We need the piece that ends the telescope's pier and carries the rotating head. The pier is steel pipe, 406.4 mm outside with a 22.23 wall, its axis 41.7° above level. The head's aluminium base has a recess 498 across and 32 deep that takes this piece. In the recess floor are twelve M12 threads on a 460 circle, evenly spaced, the first at 15°. They can only be reached from the pier's side.

Up to 1.5 t hangs on the joint, centred 625 mm beyond the recess floor along the axis. Cables run through the middle, and a technician's hand must pass to a circuit board centred 133 mm off the axis. It stands in an open dome from -20 to 40 °C. Ten a year.

The sideways part of the weight is 1,500 x 9.81 x cos 41.7° = 11 kN. At 625 mm that bends the joint with 6.9 kN m. Twelve screws on a 230 mm radius see at most 2 x 6.9 / (12 x 0.23) = 5 kN each, easy for M12.

The piece must weld to the pipe, so it is S235 plate, 31.75 thick and flame-cut to a plain ring. At that thickness it stays just inside the 32 mm recess, and its face can be skimmed flat after welding. The outside is 496, which leaves 1 mm all round. The bore is 300, for the hand and the cables.

The screws enter from the pier's side. Countersinks keep their heads flush, and at 27 mm across they leave 13 mm to the pipe for the weld. All rims get a 1.5 mm chamfer, wider than the torch strays, which also removes the sharp edge before painting.

The part in build123d (millimetres):

```python
"""Top flange. z runs from the face on the pipe toward the head; the face at 31.75 lies on the recess floor."""

import math
from dataclasses import dataclass
from functools import cache
from build123d import *

FLAME_EDGE = 1.5  # chamfer on the flame-cut plates, wider than the torch strays
TOP_FLANGE_D, TOP_FLANGE_T, TOP_FLANGE_HOLE = 496, 31.75, 300  # sunk in the polar base
BASE_SEAT = -315  # the recess floor in the head's own coordinates, in which the screws are placed
METRIC = {3: (0.5, 2.5, 3.4, 6.5), 4: (0.7, 3.3, 4.5, 8.5), 5: (0.8, 4.2, 5.5, 9.5), 6: (1, 5, 6.6, 11), 8: (1.25, 6.8, 9, 14.5),
          10: (1.5, 8.5, 11, 17.5), 12: (1.75, 10.2, 13.5, 19.5), 16: (2, 14, 17.5, 26), 20: (2.5, 17.5, 22, 33)}
BUTTON_HEAD = {3: (5.7, 1.65), 4: (7.6, 2.2), 5: (9.5, 2.75), 8: (14, 4.4), 12: (21, 6.6)}
FLIP = Rot(180, 0, 0)


def half_section(*corners):
    """The sketch of a turned piece from its corners (diameter, z); a third figure chamfers that corner."""
    points = []
    for before, (d, z, *cut), after in zip(corners[-1:] + corners[:-1], corners, corners[1:] + corners[:1]):
        here = Vector(d / 2, z)
        points += [here + (Vector(other[0] / 2, other[1]) - here).normalized() * cut[0] for other in (before, after)] if cut else [here]
    with BuildSketch(Plane.XZ) as sketch:
        Polygon(*[(p.X, p.Y) for p in points], align=None)
    return sketch.sketch


def annulus(d, bore=0, z=0):
    with BuildSketch(Plane.XY.offset(z)) as sketch:
        Circle(d / 2)
        if bore:
            Circle(bore / 2, mode=Mode.SUBTRACT)
    return sketch.sketch


@cache
def hole_shape(*corners):
    with BuildPart() as hole:
        revolve(half_section((0, 1), (corners[0][0], 1), *corners, *([(0, corners[-1][1])] if corners[-1][0] else [])), Axis.Z)
    return hole.part


def bore(places, *corners):
    """Cuts a hole of that section at each place; z points out of the hole."""
    shape = hole_shape(*corners)
    add([place * shape for place in places], mode=Mode.SUBTRACT)


def drill(places, d, depth):
    bore(places, (d, -depth))


def tap_blind(places, d, depth):
    pitch, core = METRIC[d][:2]
    end = depth + math.ceil(2 * pitch)
    bore(places, (d, -depth), (core, -depth), (core, -end), (0, -end - 0.3 * core))


def turns(count, first=0):
    return [first + 360 * k / count for k in range(count)]


def axial(r, angles, z, back=False):
    """Places on a circle that face along +z, or back."""
    return [Rot(0, 0, a) * Pos(r, 0, z) * (FLIP if back else Location()) for a in angles]


def deeper(places, depth):
    return [place * Pos(0, 0, -depth) for place in places]


def within(frames, places):
    return [frame * place for frame in frames for place in places]


def way(frame, *toward):
    return [round(v, 6) + 0 for v in (frame * Pos(*(toward or (0, 0, 1)))).position - frame.position]


def each(name, count, batch=0):
    return [f"{name}-{batch * count + k + 1}" for k in range(count)]


@dataclass
class Screws:
    """A set of screws. Their places lie on the face that they enter; grip is the way from there to the thread, sink the counterbore's depth."""

    name: str
    standard: str
    d: float
    length: float
    places: list
    grip: float
    sink: float = 0

    def clearance(self, at=Location(), depth=None):
        hole, wide = METRIC[self.d][2:] if self.d in METRIC else (round(self.d + 0.5, 1), 0)
        head = [(wide, -self.sink), (hole, -self.sink)] if self.sink else []
        if self.standard == "ISO10642":
            head = [(2.24 * self.d + 0.2, 0), (hole, hole / 2 - 1.12 * self.d - 0.1)]
        bore(within([at], self.places), *head, (hole, -(depth or self.grip) - 0.5 * (self.standard == "ISO10642")))

    def threads(self, at=Location(), through=None):
        mouths, reach = deeper(within([at], self.places), self.grip), self.length + self.sink - self.grip
        if self.standard == "TAPPING":
            drill(mouths, round(0.78 * self.d, 1), math.ceil(reach + 1))
        elif through:
            drill(mouths, self.d, through)
        else:
            tap_blind(mouths, self.d, math.ceil(reach + 1.5 * METRIC[self.d][0]))

    def seats(self, *frames):
        return [place * make_screw(self.standard, self.d, self.length) for place in deeper(within(frames, self.places), self.sink)]

    def steps(self, frame, batch=0, only=None, aside=None):
        """The steps that drive one batch of this set; screws that point the same way go in together. aside: the move, at its place, that brings a screw there."""
        ways, travel = {}, self.length + self.sink + 5
        if aside:
            return [{"put": [name], "path": [way(frame * place, 0, 0, travel), way(frame * place, *aside)]} for name, place in zip(self.names(batch), self.places)]
        for k, place in enumerate(self.places):
            if only is None or k in only:
                ways.setdefault(tuple(way(frame * place)), []).append(f"{self.name}-{batch * len(self.places) + k + 1}")
        return [{"put": names, "from": list(out), "travel": travel} for out, names in ways.items()]

    def names(self, batch=0):
        return each(self.name, len(self.places), batch)


PIER_SCREWS = Screws("Pier screw", "ISO10642", 12, 60, axial(230, turns(12, 15), BASE_SEAT - TOP_FLANGE_T, back=True), TOP_FLANGE_T)


@cache
def make_screw(standard, d, length):
    with BuildPart() as screw:
        shank = [(0, -length), (d, -length, min(0.6, 0.12 * d))]
        if standard == "ISO4762":
            head = {3: 5.5, 4: 7, 5: 8.5, 6: 10, 8: 13}.get(d, 1.6 * d if d == 10 else 1.5 * d)
            top, section = d, [*shank, (d, 0), (head, 0), (head, d, 0.09 * d), (0, d)]
        elif standard == "ISO7380":
            head, top = BUTTON_HEAD[d]
            section = [*shank, (d, 0), (head, 0), (head, 0.15 * top), (0.85 * head, 0.45 * top), (0.5 * head, top), (0, top)]
        elif standard == "ISO10642":
            top, section = 0, [*shank, (d, -0.62 * d), (2.24 * d, 0), (0, 0)]
        elif standard == "TAPPING":
            top, section = 0.8 * d, [(0, -length), (0.2 * d, -length), (d, 0.8 * d - length), (d, 0), (1.9 * d, 0), (1.9 * d, 0.8 * d, 0.3 * d), (0, 0.8 * d)]
        else:
            top, section = 0, [*shank, (d, 0), (0, 0)]
        revolve(half_section(*section), Axis.Z)
        with BuildSketch(Plane.XY.offset(top)):
            RegularPolygon({"ISO4762": 0.4, "ISO4017": 0.75, "ISO4026": 0.25}.get(standard, 0.3) * d, 6, major_radius=False)
        if standard == "ISO4017":
            extrude(amount=0.625 * d)
        else:
            extrude(amount=-0.45 * d, mode=Mode.SUBTRACT)
    return screw.part


with BuildPart() as flange:
    extrude(annulus(TOP_FLANGE_D, TOP_FLANGE_HOLE), TOP_FLANGE_T)
    chamfer(flange.edges().filter_by(GeomType.CIRCLE), FLAME_EDGE)
    PIER_SCREWS.clearance(Pos(0, 0, TOP_FLANGE_T - BASE_SEAT))

result = flange.part
```
